- Rear upright of a ball hopper's tower on a small robot, one left and one right.
- Datum: its foot, level with the underside of the chassis ring.
- Behind the foot: the ring's rear tube, 20 mm square, with an M4 thread in its front face at height 10 mm. The tower must come off there, with a tool from the front.
- On top: a 20 mm square aluminium rail, underside at 439 mm.
- Hopper rails, 20 mm square aluminium, meet the front and inner faces at 273 mm.
- Mesh covers the outer face, with Ø3.8 eyelets at 58, 188 and 328 mm.
- Load: about 10 N of the hopper's weight, plus braking at 4 m/s².
- Four a year.

With so little load, the joints settle the shape. I use the same 20 x 20 x 1.5 tube in 6063-T6 as the rails that are welded to it, sawn square at 439 mm.

The foot has to bolt to the ring without being crushed. A screw through both walls would squeeze the tube, so the front wall gets a Ø7.5 hole that lets the M4 screw's head pass, and the rear wall a Ø4.5 hole. The head bears on the rear wall from inside and clamps only that wall to the ring. A key reaches it from the front, as asked.

The mesh is held by thread-forming 3.5 mm screws in Ø2.7 pilots. I drill these in both flanks, though each post uses only one row, so that a single part serves left and right.

The model, in build123d:

```python
"""Tower rear post. Heights here count from the floor, so the foot lies at z = 92."""

from build123d import *

LEFT, RIGHT, AFT, FORE, UP, DOWN = (Vector(v) for v in ((1, 0, 0), (-1, 0, 0), (0, 1, 0), (0, -1, 0), (0, 0, 1), (0, 0, -1)))
ON_BASE = (Align.CENTER, Align.CENTER, Align.MIN)
CLEAR = {2: 2.4, 2.5: 2.9, 2.9: 3.2, 3: 3.4, 3.5: 3.8, 4: 4.5, 5: 5.5}
PILOT = {2.9: 2.3, 3.5: 2.7}
HEAD_ROOM = 7.5
TUBE, TUBE_WALL = 20, 1.5
HALF = TUBE / 2
FRAME_Z = 102
FRAME_BOTTOM = FRAME_Z - HALF
TOWER_TOP = 541
MESH_REAR_SCREWS = (150, 280, 420)


def boss(spots, way, d, length, mode=Mode.ADD):
    with Locations(*[Plane(spot, z_dir=way) for spot in spots]):
        Cylinder(d / 2, length, align=ON_BASE, mode=mode)


def drill(spots, way, d, depth):
    boss(spots, way, d, depth, Mode.SUBTRACT)


def square_tube(way, start, end, *patterns, mitres=(0, 0)):
    """Tube along way. Each pattern is (stations, face, hole diameter); a mitre is the side that stays long."""
    with BuildPart() as tube:
        with BuildSketch(Plane(way * start, z_dir=way)):
            Rectangle(TUBE, TUBE)
            Rectangle(TUBE - 2 * TUBE_WALL, TUBE - 2 * TUBE_WALL, mode=Mode.SUBTRACT)
        extrude(amount=end - start)
        for station, inward, long_side in zip((start, end), (way, -way), mitres):
            if long_side:
                split(bisect_by=Plane(way * station + inward * HALF, z_dir=inward + long_side))
        for stations, face, d in patterns:
            drill([way * s + face * HALF for s in stations], -face, d, HALF)
    return tube.part


def for_tapping_screws(stations, face):
    return stations, face, PILOT[3.5]


def for_inside_heads(stations, face):
    """The head passes the wall on face and bears on the far one, so that the screw can't crush the tube."""
    return (stations, face, HEAD_ROOM), (stations, -face, CLEAR[4])


def for_mesh(stations):
    """On both flanks, so that a post serves on either side."""
    return [for_tapping_screws(stations, face) for face in (LEFT, RIGHT)]


result = square_tube(UP, FRAME_BOTTOM, TOWER_TOP - HALF, *for_inside_heads([FRAME_Z], FORE), *for_mesh(MESH_REAR_SCREWS))
```
